Before any power flows, this contact joins a shelf's steel panel to the rack's earthed cage. It sits on the right ear of a floating plastic connector. Datum: connector middle x, ear front y (rack negative), mid-height z.

- Cage face at x 10.7, sliding along y.
- Nose side at x 9.4, with a recess 25 high from y -9 to -26; its floor slopes from x 9 at y -17.5 to x 7.3 at y -23.5. Finger tips must not snag.
- Panel rear face 0.7 to 0.9 ahead of the ear, floating 3 mm across; stay in touch.
- Two posts, 7.6 in diameter with notches above and below, at x 25, z ±8.7, in 13.6 panel holes.
- Ear 62 wide overall, 34 high and 7 thick. Notches 5.2 wide at x 23.3, top and bottom, have catches at y 6.2, |z| 14.25 and below.
- 32 A for 2 minutes.
- 50,000 a year, fitted without tools.

It has to be spring and conductor at once, so it is phosphor bronze strip, 0.5 mm thick, nickel plated and formed in a progressive die.

Three fingers, 3 mm wide at 8 mm pitch, run along the nose. Their crests stand 11.4 mm out, 0.7 mm beyond the cage's face, so the cage bends them inward. Their tips turn back into the recess, where nothing can catch them.

The plate lies flat on the ear, with openings 0.3 mm clear of the posts. A lanced tongue between the posts rises 4 degrees over 10.5 mm, or 0.73 mm, enough to reach the panel's furthest position. At 32 A its 1.7 mm² carries 19 A/mm², and 3 mm of float leaves about 0.9 mm of its tip beside a hole: to be tested.

Tabs at top and bottom fold over the ear and overlap the catches by 0.6 mm. Reliefs beside each tab keep its bend from tearing the plate.

The part in CadQuery (millimetres):

```python
"""Right ground contact."""

from math import cos, radians, sin, tan
import cadquery as cq

POST_X, POST_PITCH, POST_D, KEY_DEPTH = 25, 17.4, 7.6, 1.4
POSTS = {1: (-POST_PITCH / 2, POST_PITCH / 2), -1: (0,)}  # heights on either ear
GROUND_T, GROUND_R, PLATE_H, PLATE_X, PLATE_R = 0.5, 1, 31.6, (11.2, 30.8), 4
GROUND_FINGERS, GROUND_W, GROUND_PITCH = 3, 3, 8
GROUND_LINE = [(9.75, -GROUND_T / 2), (9.75, -10), (11.2, -19.8), (8.7, -23.1), (8.7, -24.2)]  # they bend over the recess's rear edge
TAB_X = 23.3
TAB_W = 4.6
TAB_L = 6.5
TAB_HOOK = 2.4
TAB_R = 1.5
TONGUE_X, TONGUE_FOOT, TONGUE_L, TONGUE_W, TONGUE_RISE = 17, 1, 10.5, 3.4, 4
RELIEF, RELIEF_DEPTH, POST_PLAY = 0.7, 2.1, 0.3


def formed(plane, line, thickness, radius):
    """The edge view of a strip bent along line."""

    def beside(point, run, along=0):
        """The place on the strip's left face, so far along the run from a point of the line."""
        return (
            point.x + run.x * along - run.y * thickness / 2,
            point.y + run.y * along + run.x * thickness / 2,
        )

    points = [cq.Vector(*p) for p in line]
    edge = plane
    # up one face of the strip and back along the other
    for way in (points, points[::-1]):
        runs = [(b - a).normalized() for a, b in zip(way, way[1:])]
        start = beside(way[0], runs[0])
        edge = edge.moveTo(*start) if way is points else edge.lineTo(*start)
        for corner, run, turned in zip(way[1:], runs, runs[1:]):
            setback = (radius + thickness / 2) * tan(run.getAngle(turned) / 2)
            edge = edge.lineTo(*beside(corner, run, -setback))
            edge = edge.tangentArcPoint(beside(corner, turned, setback), relative=False)
        edge = edge.lineTo(*beside(way[-1], runs[-1]))
    return edge.close()


def make_post(play=0):
    """A panel post with a keyway above and below, which the ground plate's teeth enter."""
    keyways = (
        cq.Workplane("XZ")
        .rarray(1, POST_D + 2 * play, 1, 2)
        .polygon(4, 2 * KEY_DEPTH)
        .extrude(GROUND_T)
    )
    return cq.Workplane("XZ").circle(POST_D / 2 + play).extrude(GROUND_T).cut(keyways)


def tab_line():
    """Corners of the upper tab's middle line, as (y, z); its hook snaps behind the ear."""
    top, back = (PLATE_H + GROUND_T) / 2, TAB_L + GROUND_T / 2
    return [(-GROUND_T / 2, PLATE_H / 2 - RELIEF_DEPTH), (-GROUND_T / 2, top), (back, top), (back, top - TAB_HOOK)]


def make_ground_contact(side):
    """Drawn on the plus ear; the left one is fitted turned over. Its tongues press on the panel."""
    foot, middle, rise = TONGUE_X - TONGUE_FOOT, -GROUND_T / 2, radians(TONGUE_RISE)
    tongue = [(foot, middle), (TONGUE_X, middle), (TONGUE_X + TONGUE_L * cos(rise), middle - TONGUE_L * sin(rise))]

    contact = (
        cq.Workplane("XZ")
        .center(sum(PLATE_X) / 2, 0)
        .rect(PLATE_X[1] - PLATE_X[0], PLATE_H)
        .extrude(GROUND_T)
        .edges("|Y and >X")
        .fillet(PLATE_R)
    )
    reliefs = (
        cq.Workplane("XZ")
        .center(TAB_X, 0)
        .rarray(1, PLATE_H, 1, 2)
        .rect(TAB_W + 2 * RELIEF, 2 * RELIEF_DEPTH)
        .extrude(GROUND_T)
        .edges("|Y")
        .fillet(RELIEF / 2)
    )
    contact = contact.cut(reliefs)
    post = make_post(POST_PLAY)
    for z in POSTS[side]:
        contact = contact.cut(post.translate((POST_X, 0, z)))
    slot_l = TONGUE_FOOT + TONGUE_L + RELIEF
    slots = (
        cq.Workplane("XZ")
        .pushPoints([(foot + slot_l / 2, z) for z in POSTS[-side]])
        .rect(slot_l, TONGUE_W + 2 * RELIEF)
        .extrude(GROUND_T)
    )
    contact = contact.cut(slots)

    for z in POSTS[-side]:
        plane = cq.Workplane("XY", origin=(0, 0, z))
        contact = contact.union(formed(plane, tongue, GROUND_T, GROUND_R).extrude(TONGUE_W / 2, both=True))

    for k in range(GROUND_FINGERS):
        plane = cq.Workplane("XY", origin=(0, 0, (k - (GROUND_FINGERS - 1) / 2) * GROUND_PITCH))
        finger = formed(plane, [(PLATE_X[0], middle), *GROUND_LINE], GROUND_T, GROUND_R)
        contact = contact.union(finger.extrude(GROUND_W / 2, both=True))

    plane = cq.Workplane("YZ", origin=(TAB_X, 0, 0))
    tab = formed(plane, tab_line(), GROUND_T, TAB_R).extrude(TAB_W / 2, both=True)
    return contact.union(tab).union(tab.mirror("XY", (0, 0, 0)))


result = make_ground_contact(1)
```
